A 67 kg spraying drone lands on two skids, and this is the right-hand one. Measured from the aircraft's centre line, the skids' middle and the ground, its two ends stand upright against the side rail's outer face at x −190, at y −186 and y 180. Each is held by a saddle with a 30.4 mm seat and two M6 bolts, at heights 449 and 421 mm in front and 410.5 and 382.5 mm behind; plugs made to suit fill the ends.

The feet should stand at least 300 mm out from the centre line, and nothing may pass x −425. With the arms folded, a spray disc 90 mm across hangs at x −319, y −243, down to z 160, and must stay clear. A hard landing puts 500 N on each of four ground contacts, two per skid. Mud, chemicals and hosing are normal. Yearly need: 200.

One bent tube does the whole job without welds that would soften the alloy. The saddle sets 30 mm diameter; I take a 1.5 mm wall.

From each clamp the tube runs down and outward to a knee near y ±384, then back to a foot at x −333. This carries it inboard of the hanging disc and then beneath it. Between the feet the tube arches up to 91 mm clear of the ground, so the skid stands on two short flats and not on one long one that would rock on stones.

The knee is the worst section. A load at a flat's inner end acts 196 mm away: 500 N × 0.196 m = 98 N m, over 912 mm³ gives 107 MPa, under half the yield of 6061-T6.

All bends share a 56 mm radius, under two diameters. The tube is therefore bent annealed over a mandrel, drilled, then heat treated to T6 and powder coated.

The part in build123d (millimetres):

```python
"""Right skid."""

import math
from collections import namedtuple
from build123d import *

X = Vector(1, 0, 0)
Z = Vector(0, 0, 1)
FRONT, REAR = -1, 1
PITCH = {3: 0.5, 4: 0.7, 5: 0.8, 6: 1.0}  # ISO metric coarse
CLEAR = {3: 3.4, 4: 4.5, 5: 5.5, 6: 6.6}  # ISO 273 medium
LEAD_IN = 0.3
RIVET_NUT_HEAD = 0.5
Bore = namedtuple("Bore", "at along d depth kind", defaults=["drill"])
PIN_X = 266
PIN_Y = {FRONT: -248, REAR: 218}
ARM_Z = {FRONT: 448, REAR: 386}
FORK_BACK = -76
SPIGOT_Y = 22
RAIL_OUT = PIN_X + FORK_BACK
CROSS_Y = {end: PIN_Y[end] + end * SPIGOT_Y for end in (FRONT, REAR)}
RAIL_SLOPE = 6
RAIL_MID = Vector(0, sum(CROSS_Y.values()) / 2, sum(ARM_Z.values()) / 2)


def rail_z(y):
    return RAIL_MID.Z - (y - RAIL_MID.Y) * math.tan(math.radians(RAIL_SLOPE))


SKID_D, SKID_WALL, SKID_R = 30, 1.5, 56
SKID_X = RAIL_OUT + SKID_D / 2
SKID_TOP = {FRONT: (-186, 314), REAR: (180, 316)}  # y and z of the last bend
SKID_HALF = [(275, 403, 143), (333, 306, SKID_D / 2), (333, 174, SKID_D / 2), (292, 69, 106)]  # knee, foot, foot, arch
SKID_BOLT_Z = (14, -14)
SKID_END = 26


def rod(at, along, d, length):
    return Solid.make_cylinder(d / 2, length, Plane(at, z_dir=along))


def drill(bores):
    """Cuts the holes into the part that is being built."""
    for at, along, d, depth, kind in bores:
        at, along = Vector(at), Vector(along).normalized()
        add(rod(at, along, d, depth), mode=Mode.SUBTRACT)
        if kind == "sunk":
            add(Solid.make_cone(d / 2 + RIVET_NUT_HEAD, d / 2, RIVET_NUT_HEAD, Plane(at, z_dir=along)), mode=Mode.SUBTRACT)
        if kind == "ream":
            add(Solid.make_cone(d / 2 + LEAD_IN, d / 2, LEAD_IN, Plane(at, z_dir=along)), mode=Mode.SUBTRACT)
        if kind == "seat":
            add(Solid.make_cone(d / 2, 0, 0.3 * d, Plane(at + along * depth, z_dir=along)), mode=Mode.SUBTRACT)
        if kind == "blind":
            core, deep = d - PITCH[d], depth + 3 * PITCH[d]
            add([rod(at, along, core, deep), Solid.make_cone(core / 2, 0, 0.3 * core, Plane(at + along * deep, z_dir=along))], mode=Mode.SUBTRACT)


def skid_path(side):
    def top(end):
        y, z = SKID_TOP[end]
        return [(SKID_X, y, rail_z(y) + SKID_END), (SKID_X, y, z)]

    points = top(FRONT) + [(x, -y, z) for x, y, z in SKID_HALF] + SKID_HALF[::-1] + top(REAR)[::-1]
    return [Vector(side * x, y, z) for x, y, z in points]


def skid_bores(side):
    return [Bore((side * (SKID_X + SKID_D / 2), y, rail_z(y) + z), -side * X, CLEAR[6], SKID_D) for y, _ in SKID_TOP.values() for z in SKID_BOLT_Z]


side = -1

with BuildPart() as part:
    with BuildLine() as path:
        FilletPolyline(*skid_path(side), radius=SKID_R)
    with BuildSketch(Plane(skid_path(side)[0], z_dir=-Z)):
        Circle(SKID_D / 2)
        Circle(SKID_D / 2 - SKID_WALL, mode=Mode.SUBTRACT)
    sweep(path=path.wire())
    drill(skid_bores(side))

result = part.part
```
